A toothed-belt pulley at a robot's elbow drives a gear unit at the wrist, and this shaft joins the two. It carries up to 8 Nm at 4,300 rpm. A second shaft, 27 mm thick, turns at its own speed right through it. Take the front face of the rear bearing as zero: the bearing, 35 x 62 x 14, lies behind it; the pulley, 20 wide with a 35 mm bore, begins 15.5 behind; and the gear unit's input, bored 35 and 53 deep, starts 596 in front. That input and the bearing are the only supports. On the way the shaft has a free passage of 48 mm. Both hubs are ordered with the keyway chosen here, and the pulley with set screws that keep it in place along the shaft. 300 are made a year.

A shaft with another inside it must be a tube. A 28 mm bore leaves 0.5 mm all round the inner one. The outside stays at 42 between the seats and is turned to 35 at both ends, so the bearing and the gear unit's input each get a 3.5 mm shoulder. A 38 tube would give 1.5, which is too low for the bearing: the 0.5 mm chamfer would leave 1 mm of flat, and the ring's own rounded corner takes at least as much, so the two would hardly touch. At 42 the flat is 3 mm, and there is still 3 mm all round in the 48 mm passage.

Over some 620 mm between supports a 42 / 28 tube whirls near 16,000 rpm, far above 4,300.

The wall at the seats is only 3.5 mm. The usual key for 35 mm, 5 deep, would cut through it. I take a low 6 x 4 key, 2.5 deep, which leaves 1 mm. At 8 Nm it presses with 8,000 / 17.5 = 457 N, which is light.

The front seat goes 30 mm into the gear unit. At the rear a circlip groove holds the bearing, and the pulley sits behind it. Heat-treated 42CrMo4 tube is sawn, straightened to 0.2 mm, turned at the ends only, keywayed and ground on its seats. As delivered it may bow 1.5 mm per metre, so 1 mm over these 660, twice the gap round the inner shaft.

The part in CadQuery (millimetres):

```python
"""The drive tube; A4 is the wrist axis that its gear unit turns. It lies along z with its front end up, and the front face of the rear bearing, the brief's zero, is at z = -132."""

import cadquery as cq

FOREARM_LENGTH = 820
BEARING_FIT = 0.011  # a seat for a bearing or a keyed hub is so much over size (k6)
EDGE = 0.5

BEARING_WIDTH = 14  # 6007
CIRCLIP_FLOOR, CIRCLIP_THICKNESS = 33, 1.5
CIRCLIP_PLAY = 0.1
KEY_LENGTH = 14
KEY_WIDTH, KEY_DEPTH = 6, 2.5
PULLEY_WIDTH = 20
HALF_PULLEY = PULLEY_WIDTH / 2

REDUCER_HEIGHT = 30
ARM_FRONT = 400
SHAFT_BEARING = -146
A4_SEAT = -328
NECK_LENGTH = FOREARM_LENGTH + A4_SEAT - REDUCER_HEIGHT - ARM_FRONT  # from the forearm to the A4 reducer's hub

A4_PULLEY_X = SHAFT_BEARING - CIRCLIP_THICKNESS - PULLEY_WIDTH  # the pulley's rear face
A4_SHOULDER = ARM_FRONT + NECK_LENGTH + 2
REAR_SHOULDER = SHAFT_BEARING + BEARING_WIDTH
FRONT_END = A4_SHOULDER + 30

SEAT = 35
OUTSIDE = 42
BORE = 28

seats = (
    cq.Workplane("XY", origin=(0, 0, A4_PULLEY_X))
    .circle((SEAT + BEARING_FIT) / 2)
    .extrude(FRONT_END - A4_PULLEY_X)
)
bore = (
    cq.Workplane("XY", origin=(0, 0, A4_PULLEY_X))
    .circle(BORE / 2)
    .extrude(FRONT_END - A4_PULLEY_X)
)
shaft = (
    cq.Workplane("XY", origin=(0, 0, REAR_SHOULDER))
    .circle(OUTSIDE / 2)
    .extrude(A4_SHOULDER - REAR_SHOULDER)
    .faces("<Z or >Z").edges().chamfer(EDGE)
    .union(seats)
    .cut(bore)
    .faces("<Z or >Z").edges().chamfer(EDGE)
)

keyways = (
    cq.Workplane("YZ", origin=(SEAT / 2 - KEY_DEPTH, 0, 0))
    .pushPoints([(0, A4_SHOULDER + 18), (0, A4_PULLEY_X + HALF_PULLEY)])
    .rect(KEY_WIDTH, KEY_LENGTH)
    .extrude(KEY_DEPTH + 0.5)
    .edges("|X").fillet(KEY_WIDTH / 2 - 0.4)
)

circlip_groove = (
    cq.Workplane("XY", origin=(0, 0, SHAFT_BEARING))
    .circle(SEAT - CIRCLIP_FLOOR / 2)
    .circle(CIRCLIP_FLOOR / 2)
    .extrude(-(CIRCLIP_THICKNESS + CIRCLIP_PLAY))
)

result = shaft.cut(keyways).cut(circlip_groove)
```
